- One of two upright plates that hold a patient hoist's mast on the base beam, 51.8 mm apart.
- Datum: the beam's top face (z = 0) and front face (x = 0, forward positive). The beam is 101.6 mm deep and 57 mm high, with corners rounded to 7 mm.
- The mast is 47.6 mm deep and leans back 17.5°.
- Lock pin, 15.875 mm: x = -73.0, z = 201.9. It lies on the mast's centreline.
- Fold pin, 15.875 mm: x = -26.2, z = 86.7. The mast folds forward on it.
- Transport pin, 9.95 mm: x = -53.8, z = 101.0. It holds the folded mast.
- A 4.76 mm plate behind the mast joins both cheeks, from 38 mm below the lock pin to 16 mm above it, along the mast.
- Load per cheek: about 4 kN at each large pin at rated load, 6 kN at proof load.
- Quantity: 2,400 a year.

The two large pins turn the mast's moment into a couple, and the cheek carries it down to the beam in its own plane. A flat 6.35 mm S355 plate suits that.

The plate spans the full 101.6 mm of the beam, of which 87.6 mm is flat between the rounded corners, and a hook at the front reaches 38 mm below the beam's top, 31 mm of it along the flat of the front face, for more weld. At the fold pin the plate is still about 95 mm wide. There it carries roughly 4 kN x 115 mm = 460 Nm, which gives about 67 MPa with the pin hole taken out. The proof load brings that to 100 MPa, against 355.

Above that, the plate narrows along the leaning mast, and its rear edge follows the joining plate. The fold pin keeps 11 mm of steel to the front edge.

The large holes are 16 mm and the transport hole 10.2 mm, so the pins slide in by hand. Laser cutting makes the outline, a jig finishes the pin holes, and powder coating follows welding. The pin holes are masked for the coating: 0.06 mm a side would use up nearly all of the large pins' 0.125 mm of play.

CAD program (FreeCAD, mm):

```python
"""Mast cheek, drawn flat: x is forward, y is up. The beam's front face is at x = 8 and its top face at y = 108.075."""

from math import asin, atan2, cos, degrees, dist, radians, sin
import FreeCAD as App
import Part
from FreeCAD import Vector

PLATE = 6.35
SHEET = 4.76
PIN_HOLE = 16
FLANGE = 1
WELD_PLAY = 0.5
LEG_H = 44.45
LEG_Z = 78
ARM_GAP = LEG_H + 2 * (FLANGE + WELD_PLAY)
ARM_HIGH = LEG_Z + ARM_GAP / 2
DECK = ARM_HIGH + PLATE
BEAM_W = 101.6
BEAM_FRONT = 8
BEAM_BACK = BEAM_FRONT - BEAM_W
LEAN, LOCK_PIN = 17.5, (-65, 310)
MAST_D = 47.625
FOLD_PIN = (10, -124)
STOW_HOLE = (-12, -102)
STOW_D = 10.2


def on_mast(place):
    x, z = polar(LEAN, *place)
    return LOCK_PIN[0] + x, LOCK_PIN[1] + z


def polar(angle, along, across=0):
    a = radians(angle)
    return along * cos(a) - across * sin(a), along * sin(a) + across * cos(a)


def outline(*corners):
    """A closed wire that runs anticlockwise round circles (x, y, r): r > 0 is a lobe, r < 0 a hollow, no r a sharp corner."""
    corners = [(*c, 0)[:3] for c in corners]
    pairs = list(zip(corners, corners[1:] + corners[:1]))
    ways = [degrees(atan2(b[1] - a[1], b[0] - a[0]) - asin((b[2] - a[2]) / dist(a[:2], b[:2]))) for a, b in pairs]

    def touch(c, way):
        x, y = polar(way, 0, -c[2])
        return Vector(c[0] + x, c[1] + y, 0)

    edges = []
    for (a, b), before, way in zip(pairs, ways[-1:] + ways, ways):
        if a[2]:
            turn = (way - before) % 360 - 360 * (a[2] < 0)
            edges.append(Part.Arc(touch(a, before), touch(a, before + turn / 2), touch(a, way)).toShape())
        edges.append(Part.LineSegment(touch(a, way), touch(b, way)).toShape())
    return Part.Wire(edges)


def plate(wire, thickness, holes=()):
    """A flat piece on z = 0, with holes (x, y, d)."""
    solid = Part.Face(wire).extrude(Vector(0, 0, thickness))
    for x, y, d in holes:
        solid = solid.cut(Part.makeCylinder(d / 2, thickness + 2, Vector(x, y, -1)))
    return solid


front, back = MAST_D / 2 + 1, -MAST_D / 2 - SHEET
wire = outline((BEAM_BACK, DECK), (BEAM_FRONT, DECK), (BEAM_FRONT, 70), (20, 66, -4), (29, 63, 4), (14, 100, 20), (*on_mast((front - 12, 10)), 12),
               (*on_mast((back + 4, 17)), 4), on_mast((back, -42)), (BEAM_BACK + 30, 200, 30))

result = plate(wire, PLATE, [(*LOCK_PIN, PIN_HOLE), (*on_mast(FOLD_PIN), PIN_HOLE), (*on_mast(STOW_HOLE), STOW_D)])
Part.show(result)
```
